Room radiation must not shine straight up through a cryopump's inlet, yet gas has to pass, so concentric conical rings hang under a four-armed cross at about 80 K; this one fills the gap between two others. With heights taken from the underside of the cross, whose arms are 10 mm wide, the inner neighbour widens from 45 mm radius at -16 mm to 58 mm at the top, where a lip reaches 60.5 mm, and the outer one widens from 75 to 88 mm, with a lip in to 73.5 mm at its lower edge. The gate valve's face lies 18.5 mm below the cross; the ring absorbs up to 3.3 W (459 W/m² × 72 cm²), which leaves through the arms, water freezes on it in high vacuum, and 300 are made a year.

To block the view and still pass gas, the ring runs parallel to its neighbours, from 60 mm radius at the bottom to 73 mm at the top over 16 mm of height. With its lips it covers 58.5 to 75.5 mm, so it overlaps each neighbour by 2 mm seen along the axis, while 11 mm stays open between the slopes.

It is spun from 0.61 mm oxygen-free copper, which is soft enough to form and conducts well. Heat runs round the ring to the nearest arm, at most an eighth of a turn, and that costs about 1.5 K: 0.41 × 0.053 / (2 × 500 × 1.49e-5).

The upper lip gives a flat seat for brazing to the four arms. The small lower lip is where the spinning clamp holds the blank. Both bends have a 2 mm forming radius. Nickel plating after brazing keeps the polished copper bright, so it reflects more of the radiation. The lower edge clears the valve by 1.9 mm.

The part in OpenSCAD (millimetres):

```openscad
// Louver ring D. Z = 0 is the upper face of its lower lip, 16 mm below the underside of the cross.

$fn = 360;

LOUVER_H = 16;
LOUVER_PITCH = 15;
LOUVER_T = 0.61;
LOUVER_LIP = 2.5;

ARC_STEPS = 24;

// the inner lip is for the spinning clamp
function louver_form(n) =
    let (r = n * LOUVER_PITCH)
    [
        [r - 1.5, 0],
        [r, 0],
        [r + LOUVER_PITCH - 2, LOUVER_H],
        [r + LOUVER_PITCH - 2 + LOUVER_LIP, LOUVER_H]
    ];

function arc(centre, r, from, to) =
    [for (i = [0 : ARC_STEPS])
        let (a = from + (to - from) * i / ARC_STEPS)
        centre + r * [cos(a), sin(a)]];

// The form with rounded corners, moved out by the given distance below it
function mandrel(form, corner, out = 0) =
    let (
        slope = atan2(form[2].y - form[1].y, form[2].x - form[1].x),
        t = corner * tan(slope / 2)
    )
    concat(
        [form[0] - [0, out]],
        arc(form[1] + [-t, corner], corner + out, -90, slope - 90),
        arc(form[2] + [t, -corner], corner - out, slope + 90, 90),
        [form[3] - [0, out]]
    );

module spun(form, corner, thickness) {
    path = mandrel(form, corner);
    other = mandrel(form, corner, thickness);
    rotate_extrude()
        polygon(concat(other, [for (i = [len(path) - 1 : -1 : 0]) path[i]]));
}

n = 4;

spun(louver_form(n), 2, LOUVER_T);
```
